A small driverless lifting vehicle has two 45 mm square cross members whose facing sides are 510 mm apart, and needs one lengthwise member on its centre line to tie them together, flush with them above and below. Two brackets hang under this member, one 15 mm to the front of its middle and one 105 mm to the rear, each on an M8 screw on the centre line; together with the battery and control box they weigh about 8 kg, and their places may shift from site to site. At each end a corner bracket bears on one side with an M6 screw 22 mm from the cross member, installers will add sensors and cable holders anywhere along the length, and 50 are needed a year for dry indoor use.

Brackets that may shift and fittings not yet known call for fixing points along the whole length, not drilled holes. I take a 45 × 45 slotted profile in 6063-T6, which matches the cross members' height, and saw it to 510 mm. It needs no holes.

All four faces have a T-slot with a 10 mm mouth and 4.5 mm lips. The lower slot takes the M8 nuts of the two brackets, the side slots take the M6 nuts of the corner brackets, and the top one stays free for the installer. The slots are 13.5 mm deep, so a screw may run past its nut.

An 8.5 mm core bore and four 7 mm corner voids save weight where the section has metal to spare. The long edges are rounded to 3 mm.

CAD program (CadQuery, mm):

```python
"""Centre rail."""

import cadquery as cq

GRID = 45
SLOT_MOUTH, SLOT_LIP, SLOT_WIDE, SLOT_SIDE, SLOT_DEEP, SLOT_FLOOR = 10, 4.5, 20, 8, 13.5, 9
RAIL_CORE, RAIL_VOID, RAIL_VOID_AT, RAIL_EDGE = 8.5, 7, 16.5, 3
FRAME_L = 600
CENTRE_L = FRAME_L - 2 * GRID


def slot_outline():
    """A T-slot, from its mouth at y = 0 into +y."""
    half = [(SLOT_MOUTH / 2 + 1, 0), (SLOT_MOUTH / 2, 1), (SLOT_MOUTH / 2, SLOT_LIP), (SLOT_WIDE / 2, SLOT_LIP), (SLOT_WIDE / 2, SLOT_SIDE), (SLOT_FLOOR / 2, SLOT_DEEP)]
    return [*half, *[(-x, y) for x, y in reversed(half)]]


end = cq.Workplane("YZ", origin=(-CENTRE_L / 2, 0, 0))

slot = end.polyline([(x, y - GRID / 2) for x, y in slot_outline()]).close().extrude(CENTRE_L)
voids = (
    end.rarray(2 * RAIL_VOID_AT, 2 * RAIL_VOID_AT, 2, 2)
    .rect(RAIL_VOID, RAIL_VOID)
    .extrude(CENTRE_L)
    .edges("|X")
    .fillet(1.5)
)
core = end.circle(RAIL_CORE / 2).extrude(CENTRE_L)

rail = end.rect(GRID, GRID).extrude(CENTRE_L).edges("|X").fillet(RAIL_EDGE)
for i in range(4):
    rail = rail.cut(slot.rotate((0, 0, 0), (1, 0, 0), 90 * i))
rail = rail.cut(voids).cut(core)

result = rail
```
